Two pinions in a tool changer's gear housing each turn in a pair of plain bearings. They swing back and forth, up to half a turn in 1.3 s, a few hundred times a day. Distances run along the axis from the pinion's mid-plane.

- Journal: 61.94 mm diameter, 20 long, beginning at a flat cheek 66.5 across that stands at 20.
- Seat: 68 mm bore, its face at 23.3, the shallowest 17.7 deep. The housing bore around it is 78.
- The pinion floats 0.3 mm endways on each side.
- Tooth force at stall is 7.3 kN, shared by the two bearings.
- Grease arrives at the teeth and must get past the bearing to the shaft beyond.
- In one place the bearing also keeps a loose 65 mm washer in its pocket behind the seat.
- 800 are needed a year.

There is 3 mm of radial room between journal and seat, and the motion is slow and greased. A plain bronze bush suits that. The load is 7,300 / 2 = 3,650 N, so the pressure is 3,650 / (62 x 20) = 2.9 MPa.

I turn it from CuSn12 with a 68.04 mm outside for a press fit. Pressing closes the bore, so it is made 62.03 to end near 62.00, which leaves 0.06 mm of play on the journal.

A rim takes the pinion's end thrust and sets how far the bush goes in. The gap from cheek to seat is 3.3 mm; a 3 mm rim leaves the 0.3 mm of float. At 76 across, the rim clears the housing bore.

One groove, 3 wide and 1 deep, lets grease through to the shaft. It runs across the rim's face from the outer edge and on along the bore, and leaves 2 mm of wall. A groove in the bore alone would be shut when the pinion rests on the rim: it reaches 32.0 mm from the axis and the cheek 33.25, so the cheek would cover its mouth by 1.2 mm. The 62 mm bore is smaller than the 65 mm washer, so the bush shuts it in. A 0.5 mm chamfer helps it into its seat.

The part in OpenSCAD (millimetres):

```openscad
// Pinion bush. z = 0 is the rim's face, 20.3 from the pinion's mid-plane; z runs away from the teeth.

$fn = 360;

JOURNAL_D = 62;
JOURNAL_L = 20;
PRESS = 0.04;
CARRIER_D = 68;
BUSH_RIM_D = 76;
BUSH_RIM_T = 3;
// the groove across the rim's face and along the bore, for grease on its way to the shaft
GREASE_W = 3;
GREASE_DEPTH = 1;

chamfer = 0.5;
eps = 0.01;

// The bore is larger by what it closes when the bush is pressed in.
bore = JOURNAL_D + 0.03;
seat = CARRIER_D + PRESS;

// The face that the bush is revolved from.
module half_section() {
    polygon([
        [BUSH_RIM_D / 2 - chamfer, 0],
        [BUSH_RIM_D / 2, chamfer],
        [BUSH_RIM_D / 2, BUSH_RIM_T],
        [seat / 2, BUSH_RIM_T],
        [seat / 2, JOURNAL_L - chamfer],
        [seat / 2 - chamfer, JOURNAL_L],
        [bore / 2 + chamfer, JOURNAL_L],
        [bore / 2, JOURNAL_L - chamfer],
        [bore / 2, chamfer],
        [bore / 2 + chamfer, 0]
    ]);
}

difference() {
    rotate_extrude() half_section();
    translate([0, -GREASE_W / 2, -eps]) {
        cube([bore / 2 + GREASE_DEPTH, GREASE_W, JOURNAL_L + 2 * eps]);
        // out to the rim's edge, past the pinion's cheek
        cube([BUSH_RIM_D / 2 + eps, GREASE_W, GREASE_DEPTH + eps]);
    }
}
```
